- Protects the edge of a soft fibre panel round a fire hose inlet, where crews swing heavy couplings in a hurry.
- Datum: the inlet's axis and the panel's outer face.
- Panel: 20 mm felt with a 127 mm hole.
- Coupling in the hole: 126 mm across its claws; its sealing face stands 4 mm outside the panel. The hose's half pushes in and turns to lock within the same diameter, and must stay free.
- Neighbours on the panel: a ring 74 mm in diameter, its centre 125 mm away, and a cap 54 mm in diameter, 117 mm away.
- A closed flap's lining comes to 32 mm from the panel.
- Wet, with grit; hot when the robot is in a fire.
- Two per robot, 120 a year.

Felt crumbles when steel hits it, so the rim needs a hard cover that spreads a knock and leaves the coupling free to turn.

A flat ring of 4 mm stainless 304 does it, once the panel's hole is widened. Its thickness brings it level with the coupling's sealing face, so it does not stand in the way when the hose's half is brought up.

The bore is 130 mm, 2 mm clear of the claws all round. A panel hole of 127 mm leaves a lip of felt 1.5 mm wide bare inside the ring, where a claw pushed in askew can strike it, and a bore small enough to cover that lip would crowd the claws. So the panel's designer is asked to open the hole to 132 mm, which sets the felt 1 mm back behind the steel. The outside diameter is 156 mm, which gives a band 13 mm wide, 12 mm of it on the felt of the widened hole to take the cement. It could grow only a little: 10 mm remain to the neighbouring ring and 12 mm to the cap.

The ring is laser-cut from sheet. It stays unpainted, since scraping couplings would soon take paint off, and is passivated against rust.

CAD program (build123d, mm):

```python
"""Inlet bezel."""

from build123d import *

CUT = Mode.SUBTRACT
BOX_T = 4
COUPLING_D = 126
BEZEL_D = 156


def plate(shape, thickness, *holes):
    """A flat piece; holes are (diameter, places)."""
    with BuildPart() as piece:
        with BuildSketch():
            add(shape)
            for diameter, places in holes:
                with Locations(*places):
                    Circle(diameter / 2, mode=CUT)
        extrude(amount=thickness)
    return piece.part


def disc(diameter):
    with BuildSketch(mode=Mode.PRIVATE) as sketch:
        Circle(diameter / 2)
    return sketch.sketch


outer = BEZEL_D
bore = COUPLING_D + 4
length = BOX_T

result = plate(disc(outer), length, (bore, [(0, 0)]))
```
